Insulation is needed between the field winding and the steel stator of a 230 V motor, one piece for each side of each coil; 800,000 a year.

- The stack is 37 mm long. Positions are x, y in millimetres from the shaft axis.
- The slot has a wall at x = 28.5 and a floor at y = 28.5, joined by an 11 mm radius. A 2.5 mm radius at (11.6, 28.5) leads into a straight pole flank that ends at (22.5, 13).
- The coil fills the slot from y = 13.5 outward and is machine wound after the insulation is in.
- Any path over a surface from wire to steel must be at least 2 mm long, at the slot's opening and at both ends of the stack.
- Take as little of the winding's room as possible.
- The winding reaches 120 °C and is varnished in place.

Polyester film stands 120 °C and insulates well when thin, so 0.25 mm is enough and the slot loses little copper room. A moulded liner would need walls several times as thick.

Each piece is die cut as a flat rectangle and folded to the slot: along the wall, round the 11 mm corner, across the floor and down the pole flank. The coil then traps it and the varnish fixes it, so it needs no fastening.

The surface path sets the edges. The film is 42 mm long, so it stands 2.5 mm out of the stack at each end. At the slot's opening both edges run on to y = 11, which is 2.5 mm past the coil on the wall side and 3 mm along the flank. The film's own thickness adds a little more.

The part in build123d (millimetres):

```python
"""Field liner."""

from build123d import *

STACK = 37
FIELD_SLOT = [(28.5, 13), (28.5, 28.5, 11), (11.6, 28.5, 2.5), (22.5, 13)]
FIELD_LINER = [(28.5, 11), *FIELD_SLOT[1:3], (23.9, 11)]
FILM = 0.25
LINER_OUT = 2.5


def rounded_line(corners, close):
    """A line through corners (x, y) or (x, y, radius)."""
    wire = Wire.make_polygon([c[:2] for c in corners], close=close)
    with BuildLine() as line:
        add(wire)
        for x, y, radius in (c for c in corners if len(c) == 3):
            fillet(line.vertices().sort_by_distance((x, y))[0], radius)
    return line.wire()


def folded(corners, thick):
    """The section of a bent strip, whose material lies left of the line."""
    with BuildSketch() as section:
        with BuildLine():
            add(rounded_line(corners, False))
            offset(amount=thick, side=Side.LEFT)
        make_face()
    return section.sketch


slot = FIELD_LINER
thick = FILM

with BuildPart() as liner:
    extrude(folded(slot, thick), amount=STACK + 2 * LINER_OUT, dir=(0, 0, 1))

result = liner.part
```
